When the driver brakes, a full paint tank slides forward and must be caught at its two front corners; design the stop for one corner, twenty a year. It stands on the flat top of a steel cross member 50 mm wide, level with the tank's floor, whose rear edge lies 30 mm behind the tank's front wall there. Both walls lean outward by 5 degrees going up, and the corner between them is rounded by 36 mm at the floor and 43 mm at 80 mm height. Keep 4 mm free to both walls for growth in the sun. Each stop takes 900 N forward, at worst 80 mm up, and some of the sideways shoves, in rain and paint.

A corner needs two faces at right angles, and equal angle already has them. I saw 80 mm lengths from 70 × 70 × 6 mm S235 angle. Both ends are cut aslant, so that the piece stands on the member and leans with both walls at once. An upright stop would touch the tank only at its top edge.

The 70 mm legs are there to get past the tank's rounded corner. A 40 mm leg would end on the round; these bear on 17 to 24 mm of flat wall.

The leg that runs backward overhangs the member, and only about 40 mm of it stands on steel. Taken alone, that length carries 900 N × 80 mm = 72 N m at about 45 MPa. But the tank pushes on the crosswise leg, near its free end, and 3 mm would be too thin there: the leg would bend along a slant from the heel's top to the foot of its free end, 104 mm long and 44 mm from the push, at 900 × 44 / (104 × 3² / 6) = 254 MPa, and S235 yields at 235 MPa. At 6 mm the crosswise leg carries the 72 N m even without the heel's help, at 72 000 / (70 × 6² / 6) = 171 MPa. The stop is welded on and galvanised with the member.

The part in CadQuery (millimetres):

```python
"""Tank stop. Both ends are cut aslant, so that it leans with the tank's corner.

z runs along the angle's heel, up from its foot; on the member the piece is tipped 7 degrees toward -x and -y, away from the tank, which levels its ends.
"""

import math
import cadquery as cq

STOP_LEG = 70
STOP_T = 6
STOP_H = 80
TANK_DRAFT = (5, 1.5)
LEAN = math.tan(math.radians(TANK_DRAFT[0]))

# The slab between the two slanted ends, STOP_H apart along z
foot = cq.Plane(origin=(0, 0, 0), xDir=(1, -1, 0), normal=(LEAN, LEAN, 1))
between_ends = cq.Workplane(foot).rect(4 * STOP_H, 4 * STOP_H).extrude(STOP_H * foot.zDir.z)

stop = (
    cq.Workplane("XY")
    .workplane(offset=-STOP_H)
    .polyline([(0, 0), (STOP_LEG, 0), (STOP_LEG, STOP_T), (STOP_T, STOP_T), (STOP_T, STOP_LEG), (0, STOP_LEG)])
    .close()
    .extrude(3 * STOP_H)
    .intersect(between_ends)
)

result = stop
```
